Thirty times a year we need the plate through which a worn arm support pushes on the wearer's upper back and hangs from the shoulders. It is fixed to the frame by two M5 screws on 16 mm spacers, one 40 mm below the other; take the upper screw as datum. Up to 590 N goes into two soft cushions, each 53 mm wide, which begin 15 mm either side of the centre line and reach from 30 mm above the datum to 90 mm below it. Two shoulder webbings, 25 mm wide and 1.5 mm thick, are sewn in loops round the plate, centred 25 mm each side of the middle, and together lift with up to 300 N. The webbing moves slightly in use and must not fray.

The push has to reach both cushions from a single row of screws, so the plate works as a double cantilever. It is a flat 6061-T6 blank, 130 × 85 mm and 2.5 mm thick, which covers nearly the cushions' whole width. Each side takes 295 N about 40 mm from the middle. Through the two screw holes, without counting the spacers, that gives 11.8 N m on 77 mm³, or about 153 MPa, against a yield of about 240.

Each webbing passes through a slot of 27 × 4 mm and round the 8 mm bar left above it. With 150 N on a bar the stress is about 20 MPa.

Laser cutting makes the outline, slots and 5.5 mm screw holes in one pass, with no bends. The blank is then tumbled, so that the bars don't cut the webbing, and anodised. The lower corners have a 20 mm radius and the upper ones 8 mm, so none digs into the cushions.

The part in FreeCAD (millimetres):

```python
"""Back plate. y runs up, and the origin lies 70 mm above the upper screw."""

import FreeCAD as App
import Part
from FreeCAD import Vector

CLEAR = {2.5: 2.9, 3: 3.4, 4: 4.5, 5: 5.5}
WEBBING_W = 25
BACK_BOLTS = (-110, -70)
PLATE_T = 2.5
BACK_PLATE, BACK_SLOT = (130, -125, -40), (-52, -48)  # a shoulder webbing goes round the bar above each slot
SHOULDER_LINE = [(25, 0), (52, 122), (93, 260), (83, 400)]


def span(x0, x1, y0, y1, r_bottom, r_top):
    """A block as thick as the plate, with rounded upright edges."""
    block = Part.makeBox(x1 - x0, y1 - y0, PLATE_T, Vector(x0, y0, 0))
    for y, r in ((y0, r_bottom), (y1, r_top)):
        corners = [e for e in block.Edges
                   if abs(e.CenterOfMass.z - PLATE_T / 2) < 1e-4 and abs(e.CenterOfMass.y - y) < 1e-4]
        block = block.makeFillet(r, corners)
    return block


BACK_HOLES = [(0, z) for z in BACK_BOLTS]


def make_back_plate():
    """It presses on the two back cushions, and hangs on the shoulder webbings."""
    (width, bottom, top), x = BACK_PLATE, SHOULDER_LINE[0][0]
    plate = span(-width / 2, width / 2, bottom, top, 20, 8)
    cuts = [Part.makeCylinder(CLEAR[5] / 2, PLATE_T, Vector(hx, hy, 0)) for hx, hy in BACK_HOLES]
    for cx in (-x, x):
        cuts.append(span(cx - WEBBING_W / 2 - 1, cx + WEBBING_W / 2 + 1, *BACK_SLOT, 1, 1))
    return plate.cut(cuts)


result = make_back_plate()
Part.show(result)
```
